- Turns the rotation of a microtome's drive shaft into a 59 mm stroke, through a connecting rod. Datum: shaft axis and outer face of the nearest shaft bearing.
- Shaft: 15 mm, ending 11 mm beyond that face, with a 5.03 mm cross hole 5 mm from its end. The bearing's inner ring is 20 mm across; its outer ring must not be touched.
- Crank pin: 7.97 mm shank, 9.5 mm long, with a collar that spaces the rod. The rod's near side runs 14 mm from the bearing face.
- An inductive sensor, flush with the bearing face and 26.5 mm above the axis, must see the crank around the top of the stroke only. It detects mild steel at up to 2 mm.
- A base plate lies 45.5 mm below the axis.
- Load: 50 N at the pin, reversing; 750,000 turns in ten years.
- Chamber air at -30 °C, damp during defrosting.
- Quantity: 400 a year.

A 59 mm stroke needs the pin 29.5 mm from the shaft. The web is 28 mm wide and 10 mm thick, and ends 10 mm beyond the pin's centre. Its corners sweep a 40 mm radius, 5 mm clear of the base.

A 19 mm hub stands 1 mm proud of the web. It touches only the bearing's inner ring and sets the gap to the sensor at 1 mm. That gap decides the material. The sensor's 2 mm range drops to roughly 1.4 mm on stainless steel, but to about 0.8 mm on aluminium, which it would miss. Stainless also needs no coating against the damp. Opposite the pin the web ends 14 mm from the axis, so the sensor sees nothing at the bottom of the stroke. At the very top, though, about half of the sensor faces the end of the stainless pin. A 9.5 mm shank stops 0.5 mm inside the web, and that gap of 1.5 mm is beyond the 1.4 mm range, so the signal could break there and come twice a turn. The pin's designer is therefore asked for a 10 mm shank. In the web's through bore it ends flush, 1 mm from the sensor like the web itself.

Shaft and pin are bonded into reamed bores of 15.03 and 8 mm. The torque, 50 x 29.5 = 1,475 N mm, is also secured by a 5 mm cross pin: 1,475 / 15 = 98 N on 19.6 mm² is 5 MPa. The outline, hub and bores are milled from bar.

CAD program (FreeCAD, mm):

```python
"""Crank. The shaft's axis is z; z = 0 is the web's face toward the rod, and the hub meets the bearing at z = 11."""

import FreeCAD as App
import Part
from FreeCAD import Vector

BOND = 0.03
X = Vector(1, 0, 0)
STROKE = 59
CHEEK_X = 49
CRANK_X = 38
CRANK_SHAFT = 15
CROSS_PIN = 5

crank = Part.makeBox(28, STROKE / 2 + 24, 10, Vector(-14, -14, 0))
corners = [e for e in crank.Edges if abs(e.Length - 10) < 1e-6]
crank = crank.makeFillet(8, corners)
crank = crank.fuse(Part.makeCylinder(9.5, CHEEK_X - CRANK_X)).removeSplitter()

shaft_hole = Part.makeCylinder((CRANK_SHAFT + BOND) / 2, 11)
pin_hole = Part.makeCylinder(8 / 2, 10, Vector(0, STROKE / 2, 0))
cross_hole = Part.makeCylinder((CROSS_PIN + BOND) / 2, 28, Vector(-14, 0, 5), X)
crank = crank.cut(shaft_hole).cut(pin_hole).cut(cross_hole)

result = crank.removeSplitter()
Part.show(result)
```
